A toy robot's left forearm and fist are split lengthwise, and this is the half that faces outward. Positions count from the elbow's axis and the seam. The upper arm ends in an eye 16.6 mm wide with a 6.2 mm bore and shoulders 2 mm below the axis, where it narrows to a 10.4 mm hub, lying from 5.5 mm inward to 3.3 mm outward of the seam; the forearm must turn on it from straight to 100 degrees. A rubber ring, 6 mm bore and 1.5 mm cord, goes on the eye's outer face and has to be squeezed to 1.2 mm to hold the pose. The inner half brings a 6 mm socket, 0.8 mm deep, beyond the eye, 2.2 mm tapping screws at the elbow and 37 mm below it, which reach 8.3 and 4.9 mm into this half, and a 1.9 mm locating hole 22 mm below. The fist carries 20 g about 48 mm from the elbow, which with the arm's weight asks 0.012 N m. Children will drop and twist it; 150,000 a year.

Screws come from the inner side, so this half can show a clean face if it carries everything they bite into. I mould it in ABS with 1.6 mm walls and the half fist in one piece; a separate hand would add a joint that nothing asks for.

The elbow's pivot is a post 5.8 mm across at its tip. It passes through the eye and ends in the inner half's socket, so it is held at both ends. The elbow screw runs up its middle in a 1.8 mm pilot. At its root a 9.2 mm seat stands 1.2 mm from the eye and sets the ring's squeeze, however hard the screw is turned. A solid seat would be some 4 mm thick behind a 1.6 mm wall, and the clean face would sink over it. So a round recess 6 mm across cores the seat from outside, down to 1.6 mm from the ring; that leaves a 1.6 mm wall round it too, and the ring keeps a whole face to press on. The elbow pilot ends 10.8 mm deep, where the screw needs 8.3 mm, and the recess shows, as a pivot at the elbow. A solid post 3.8 mm across under the pin would sink the face as well, so the pin stands on a cross of ribs, 1 mm thick at the wall. It is thicker than they are and runs on down to the wall as their core, 1.9 mm across there, because a ledge under it would catch in the mould; a fine grain outside hides what the pivot, the pin and the stop rib still leave.

A second boss takes the wrist screw, and a 1.7 mm pin, 2.5 mm long, lines up the seam between them. The shell is cut away where the upper arm swings, and the cut's front edge stops the bent elbow. A rib behind the pivot stops the straight arm. An opening through the fist, front to back, takes what the robot holds.

The part in CadQuery (millimetres):

```python
"""Left outer forearm."""

import math
import cadquery as cq

DRAFT = 1  # degrees, on walls
PIN_DRAFT = 0.6  # on ribs, bosses and bores
PLAY = 0.2  # between mouldings that move on each other
FIT = 0.1  # between mouldings that locate each other
PAST = 2  # the cut for the upper arm starts this far past the seam; a half body runs half as far or a little more before it is trimmed
PILOT = {2.2: 1.8, 2.6: 2.1}
BOSS = {2.2: 4.2, 2.6: 5}
PIN_POST_D = 3.8
PIN_D = 1.7
PIN_L = 2.5
PIN_RIB = 0.8  # the cross under the pin; draft brings it to 1 at the wall
ARM_T = 11.6
ARM_W = 16.6
EYE_FACE = -3  # the upper arm's elbow end is thinner on its inner side
EYE_SHOULDER = -2
STOP_RIB = (7.1, 1.8, 11)  # in the forearm, under the rear shoulder: y, thickness, length
ELBOW_SOCKET = 0.8
PIVOT_RECESS = 6  # across; it cores the ring's seat from outside
CORD, RING_GAP, RING_D = 1.5, 1.2, 6  # O-rings give the friction, squeezed by a fifth
FOREARM_OFFSET = 2.5  # its seam lies outward of the upper arm's middle
FOREARM = [(-40, -7.5, 8.4, 6.8), (-26, -10, 12.8, 9.4), (-12, -10.8, 13.8, 10.3), (0, -10.3, 12.8, 10.2)]  # z, front, back, half thickness
FOREARM_FULL, FOREARM_WALL = 3.4, 1.6
ELBOW_DOME = (-9, 7, 2.7)
ELBOW_RANGE, ELBOW_HEEL = (0, 100), 3.5
WRIST_Z, KNUCKLE_Z, FIST_END = -35.5, -50, -56
FIST = (-10.8, 9.8, 10)  # front, back, half thickness
FIST_FULL = 4.5
GRIP = [(2.5, -42), (4, -50), (3.2, -52.4), (0.7, -53.2), (0.7, -55), (2.5, -57.5), (-5.5, -57.5), (-3.6, -55), (-3.6, -52.5), (-4.8, -48), (-3, -42)]  # the hole through the fist and the slit at its tip, x and z
WRIST_SCREW_Z, FOREARM_PIN_Z = -37, -22


def slope(degrees):
    return math.tan(math.radians(degrees))


def polar(radius, degrees):
    return radius * math.cos(math.radians(degrees)), radius * math.sin(math.radians(degrees))


def blend(rows, z):
    """The sizes at height z on the smooth curve through rows of (z, sizes)."""
    z = min(max(z, rows[0][0]), rows[-1][0])
    weights = [math.prod((z - other[0]) / (row[0] - other[0]) for other in rows if other is not row) for row in rows]
    return [sum(w * row[k] for w, row in zip(weights, rows)) for k in range(1, len(rows[0]))]


def dome(z, start, tip, full, inset=0):
    """How much of its size a body keeps at z, where it closes from start to tip."""
    t = (z - start) / (tip - inset * math.copysign(1, tip - start) - start)
    return (1 - min(max(t, 0), 1) ** full) ** (1 / full)


def stations(size, z0, z1, count):
    """Heights at even steps along a body's flank."""
    fine = [z0 + (z1 - z0) * (1 - math.cos(math.pi * k / 600)) / 2 for k in range(601)]
    rows = [size(z) for z in fine]
    run = [0]
    for a, b, u, v in zip(fine, fine[1:], rows, rows[1:]):
        run.append(run[-1] + math.hypot(b - a, max(abs(q - p) for p, q in zip(u, v))))
    return [z0, *(next(z for z, r in zip(fine, run) if r > run[-1] * k / count) for k in range(1, count)), z1]


def squircle(degrees, full):
    """A point of the unit outline between a circle (2) and a square."""
    c, s = polar(1, degrees)
    r = (abs(c) ** full + abs(s) ** full) ** (-1 / full)
    return r * c, r * s


def half_loft(size, z0, z1, full, past, count):
    """Half a body, drafted from its seam; size(z) gives its two edges along y and its depth along x."""
    sections = []
    for z in stations(size, z0, z1, count):
        a, b, deep = size(z)
        points = []
        for u, v in (squircle(180 * k / 16, full) for k in range(17)):
            rise = v * (deep + past) - past
            points.append(cq.Vector(rise, (a + b) / 2 + u * ((b - a) / 2 - rise * slope(DRAFT)), z))
        curve = cq.Edge.makeSpline(points, parameters=list(range(17)))
        sections.append(cq.Wire.assembleEdges([curve, cq.Edge.makeLine(points[-1], points[0])]))
    return cq.Workplane(obj=cq.Solid.makeLoft(sections))


def rod(start, end, d, draft=0):
    """A boss, pin or hole: d across at start, widening toward end by draft (narrowing, if it is negative)."""
    start = cq.Vector(start)
    way = cq.Vector(end) - start
    if draft:
        solid = cq.Solid.makeCone(d / 2, d / 2 + way.Length * slope(draft), way.Length, start, way)
    else:
        solid = cq.Solid.makeCylinder(d / 2, way.Length, start, way)
    return cq.Workplane(obj=solid)


def block(xs, ys, zs):
    """A box between two values on each axis."""
    sizes = [abs(b - a) for a, b in (xs, ys, zs)]
    return cq.Workplane("XY").box(*sizes, centered=False).translate((min(xs), min(ys), min(zs)))


def pad(start, end, wide, high, draft=PIN_DRAFT):
    """A rib along x: wide x high at start (y before z), widening toward end by draft."""
    way = cq.Vector(end) - cq.Vector(start)
    more = way.Length * slope(draft)
    return (
        cq.Workplane(cq.Plane(end, (0, 1, 0), -way))
        .rect(wide + 2 * more, high + 2 * more)
        .extrude(way.Length, taper=draft)
    )


X = cq.Vector(1, 0, 0)


def along(at, distance):
    return cq.Vector(at) + X * distance


def boss(at, length, screw):
    """A screw boss whose end lies at that point; it widens along x to its root."""
    return rod(at, along(at, length), BOSS[screw], PIN_DRAFT)


def pilot(at, depth, screw):
    """The cored hole in a boss, with its lead-in."""
    hole = rod(along(at, -0.1), along(at, depth), PILOT[screw], -PIN_DRAFT)
    return hole.union(rod(along(at, 0.3), along(at, -0.15), PILOT[screw] - 0.1, 35))


def within(solids, skin):
    """Bosses and ribs, cut off where they enter the wall."""
    return cq.Workplane("XY").newObject([piece for solid in solids for piece in solid.intersect(skin).solids().vals()])


def forearm_skin(inset=0):
    """The outer half of a left forearm with its half of the fist."""
    past = PAST / 2 + inset / 4

    def sleeve(z):
        front, back, thick = blend(FOREARM, z)
        keep, middle = dome(z, *ELBOW_DOME, inset), (front + back) / 2
        half = ((back - front) / 2 - inset) * keep
        return middle - half, middle + half, (thick - inset) * keep ** 0.4

    def hand(z0, z1, less, tip_full):
        front, back, thick = FIST

        def size(z):
            keep = dome(z, z0 - 6, z0, 3, inset) * dome(z, z1 + 9, z1, tip_full, inset)
            half, middle = ((back - front) / 2 - less - inset) * keep ** 0.35, (front + back) / 2
            return middle - half, middle + half, (thick - less - inset) * keep

        return half_loft(size, z1 + inset + 0.03, z0 - inset - 0.15, FIST_FULL, past + 0.1 + less / 4, 14)

    skin = half_loft(sleeve, WRIST_Z - 5, ELBOW_DOME[1] - inset - 0.1, FOREARM_FULL, past, 16)
    if inset:
        return skin.union(hand(WRIST_Z, FIST_END, 0.3, 2.8))
    return skin.union(hand(WRIST_Z, KNUCKLE_Z - 2, 0, 7)).union(hand(WRIST_Z - 3, FIST_END, 0.5, 2.8))


EYE_OUTER, EYE_INNER = ARM_T / 2 - FOREARM_OFFSET, EYE_FACE - FOREARM_OFFSET  # the upper arm's eye, from the forearm's seam
ELBOW_JOINT, WRIST_JOINT = (EYE_INNER - ELBOW_SOCKET, 0, 0), (0, 0, WRIST_SCREW_Z)


def elbow_gap():
    """Where the upper arm swings. Its front edge stops the bent elbow."""
    edge, heel, turn = ARM_W / 2 + 0.05, ARM_W / 2 + 2 * PLAY, ELBOW_RANGE[1]
    corner, away = polar(edge, 180 + turn), polar(30, 90 + turn)
    far = (corner[0] + away[0], corner[1] + away[1])
    deep = PAST + EYE_OUTER + PLAY
    swept = (
        cq.Workplane("YZ", origin=(-PAST, 0, 0))
        .polyline([(heel, 0), (heel, ELBOW_HEEL), (30, ELBOW_HEEL), (30, 30), (-40, 30), far, corner, (0, 0)])
        .close()
        .extrude(deep)
    )
    return swept.union(rod((-PAST, 0, 0), (deep - PAST, 0, 0), 2 * heel - 0.02))


def grip():
    outline = cq.Sketch().polygon([*GRIP, GRIP[0]]).vertices().fillet(1)
    return cq.Workplane("XZ", origin=(0, 20, 0)).placeSketch(outline).extrude(40)


def forearm_half():
    return (
        forearm_skin()
        .intersect(block((0, 30), (-40, 40), (-80, 30)))
        .cut(forearm_skin(FOREARM_WALL))
        .cut(elbow_gap())
        .cut(grip())
    )


def forearm_clip():
    return forearm_skin(FOREARM_WALL / 2).union(block((-0.3, -30), (-40, 40), (-80, 30)))


def stop_rib():
    """The straight arm's shoulder bears on its end."""
    y, thick, long = STOP_RIB
    z = EYE_SHOULDER - long / 2 - 0.06
    return pad((FIT, y, z), (FIST[2], y, z), thick, long)


def make_left_outer_forearm():
    pin, seat = (0, 0, FOREARM_PIN_Z), (EYE_OUTER + RING_GAP, 0, 0)
    posts = [rod(ELBOW_JOINT, along(seat, 1), RING_D - PLAY, PIN_DRAFT), rod(seat, along(seat, 8), RING_D + 2 * CORD + PLAY, DRAFT)]
    posts += [boss(WRIST_JOINT, 12, 2.2), rod(pin, along(pin, 12), PIN_D, PIN_DRAFT), stop_rib()]
    posts += [pad(pin, along(pin, 12), *size) for size in ((PIN_POST_D, PIN_RIB), (PIN_RIB, PIN_POST_D))]  # the cross round the pin's core
    return (
        forearm_half()
        .union(within(posts, forearm_clip()))
        .union(rod(pin, along(pin, -PIN_L), PIN_D, -DRAFT))
        .cut(pilot(ELBOW_JOINT, seat[0] - ELBOW_JOINT[0], 2.2))
        .cut(pilot(WRIST_JOINT, 5.6, 2.2))
        .cut(rod(along(seat, FOREARM_WALL), along(seat, 8), PIVOT_RECESS, PIN_DRAFT))  # leaves an even wall behind the ring
    )


result = make_left_outer_forearm()
```
